As a reagent pump draws liquid from its bottle, air must flow in. This part brings that air through the pump's housing and lets the user fit a filter or drying tube.

Distances are outwards from the surface of the valve block, a 32 mm cylinder; the part lies square to its axis.
- Block: hole with a 6 x 1 thread, 5.5 mm deep. A 2 mm air duct crosses the hole from 5.7 mm below the surface and must stay open.
- Housing: its outer face lies at 10 mm, with a hole of 8.1 mm in line.
- Outer end: female luer, 4.29 mm at the mouth, 6 % taper.
- Fitted with a small spanner; bears the twist of a filter being pushed in.
- Reagent vapour, and steam at 121 °C.
- Quantity: 20,000 a year.

One hollow screw can do it all: thread, passage and luer in line. PP stands the vapour and steam, and a mould with two splits forms the outside while a pin, drawn from the mouth, forms the taper.

The threaded stem is 4 mm long and ends 1.7 mm short of the crossing duct. A 7.5 mm body shoulders on the block and passes the housing's hole with 0.3 mm all round, so the housing carries none of the screw's load.

The body is 10.3 mm long, which puts the 8 mm hexagon just outside the wall, where a spanner reaches it. The head is 2.2 mm thick.

The luer taper runs 9 mm deep, through the head and into the body, with at least 1.6 mm of wall round it. Behind it the passage narrows to 2 mm, the same as the duct.

The model, in OpenSCAD:

```openscad
// Vent port. Screws into the block through the housing's back wall.

$fn = 96;
eps = 0.01;

VENT_THREAD = [6, 1];
VENT_D = 2;
VENT_STEM_L = 4;
VENT_BODY_D = 7.5;
VENT_BODY_L = 10.3;
VENT_HEAD_AF = 8;
VENT_HEAD_H = 2.2;
LUER_D = 4.29;
LUER_TAPER = 0.06;
LUER_L = 9;

stem = VENT_THREAD[0] / 2;
r = VENT_BODY_D / 2;
top = VENT_BODY_L + VENT_HEAD_H;

// A hexagonal prism with its corners blunted.
module hexagon(across, height) {
    linear_extrude(height)
        intersection() {
            circle(r = across / 2 / cos(30), $fn = 6);
            circle(r = 0.54 * across);
        }
}

// Stem and body, from (radius, height).
module body() {
    rotate_extrude()
        polygon([
            [0, -VENT_STEM_L],
            [stem - 0.5, -VENT_STEM_L],
            [stem, 0.5 - VENT_STEM_L],
            [stem, 0],
            [r, 0],
            [r, VENT_BODY_L + eps],
            [0, VENT_BODY_L + eps]
        ]);
}

// Vent bore, opening into the luer taper.
module bore() {
    rotate_extrude()
        polygon([
            [0, -VENT_STEM_L - eps],
            [VENT_D / 2, -VENT_STEM_L - eps],
            [VENT_D / 2, -VENT_STEM_L],
            [VENT_D / 2 + 0.2, top - LUER_L - 1],
            [(LUER_D - LUER_L * LUER_TAPER) / 2, top - LUER_L],
            [LUER_D / 2, top],
            [LUER_D / 2, top + eps],
            [0, top + eps]
        ]);
}

difference() {
    union() {
        body();
        translate([0, 0, VENT_BODY_L])
            hexagon(VENT_HEAD_AF, VENT_HEAD_H);
    }
    bore();
}
```
